This is the leaning front wall of a welded pedestal. Heights count from the foot's top face.

- Two side walls, 10 mm thick with outer faces 284 mm apart, have front edges that lean back 15° from the foot.
- At 489 mm your wall meets the front face of an upright neck plate, 350 mm wide, which lies 131 mm further back than your lower edge.
- The neck pulls on that joint with up to 15 kN.
- Two M12 foot bolts stand 160 mm either side of the middle, 34 mm behind your lower inner edge. A 10 mm hex key must reach them from straight above.
- A fitter must reach earth screws inside, 85 mm either side of the middle, on a rib whose top is at 232 mm.
- A removable cover goes over the front.

200 a year, painted.

Reaching 131 mm back at 15° takes 131 / sin 15° = 506 mm, so the wall is a flat 350 x 506 mm plate. It is as wide as the neck plate, so the top seam carries the pull over the whole width. Laser-cut 6 mm S355 welds to the other walls.

Two windows, 236 mm wide, open the inside. The upper one starts 240 mm up the slope, level with the rib's top, so the earth screws are in reach.

The foot bolts lie outside the side walls, under the slope. A 20 x 106 mm slot above each lets the key pass. Seen from above, its length shrinks to 27 mm, and the plate's thickness takes another 6, which still clears a 10 mm key.

The weakest section crosses the lower window and both slots: 74 mm of width, or 444 mm². At 15 kN it sees 34 MPa. Four M6 threads near the corners take the cover.

The model, in build123d:

```python
"""Pedestal front."""

from functools import cache
from build123d import *

def grid(xs, ys):
    return [(x, y) for x in xs for y in ys]


def both(half, middle=0):
    return (middle - half, middle + half)


def symmetric(half):
    return half + [(-x, y) for x, y in reversed(half)]


FOOT_BOLTS = grid(both(160), (-85, 62))
COLUMN_HALF = 175
FRONT_L = 506
FRONT_T = 6
COVER_SCREWS = grid(both(152), (34, 480))
FRONT_WINDOWS, DRIVER_SLOT, DRIVER_SLOT_AT = grid([both(118)], ((55, 180), (240, FRONT_L - 50))), (106, 20), 143


def span(xs, ys, r=0, mode=Mode.ADD):
    """A rectangle from side to side, with corners of radius r."""
    with Locations((sum(xs) / 2, sum(ys) / 2)):
        size = abs(xs[1] - xs[0]), abs(ys[1] - ys[0])
        RectangleRounded(*size, r, mode=mode) if r else Rectangle(*size, mode=mode)


def through(points, d):
    with Locations(*points):
        Hole(d / 2)


@cache
def make_pedestal_front():
    """The frame under the cover; its slots let a driver reach the front foot bolts.

    Drawn lying flat: y runs up the slope from the lower edge, and z outward from the inner face."""
    with BuildPart() as part:
        with BuildSketch():
            span(both(COLUMN_HALF), (0, FRONT_L))
            for window in FRONT_WINDOWS:
                span(*window, 25, Mode.SUBTRACT)
            with Locations(*symmetric([(FOOT_BOLTS[0][0], DRIVER_SLOT_AT)])):
                SlotOverall(*DRIVER_SLOT, rotation=90, mode=Mode.SUBTRACT)
        extrude(amount=FRONT_T)
        through(COVER_SCREWS, 6)
    return part.part


result = make_pedestal_front()
```
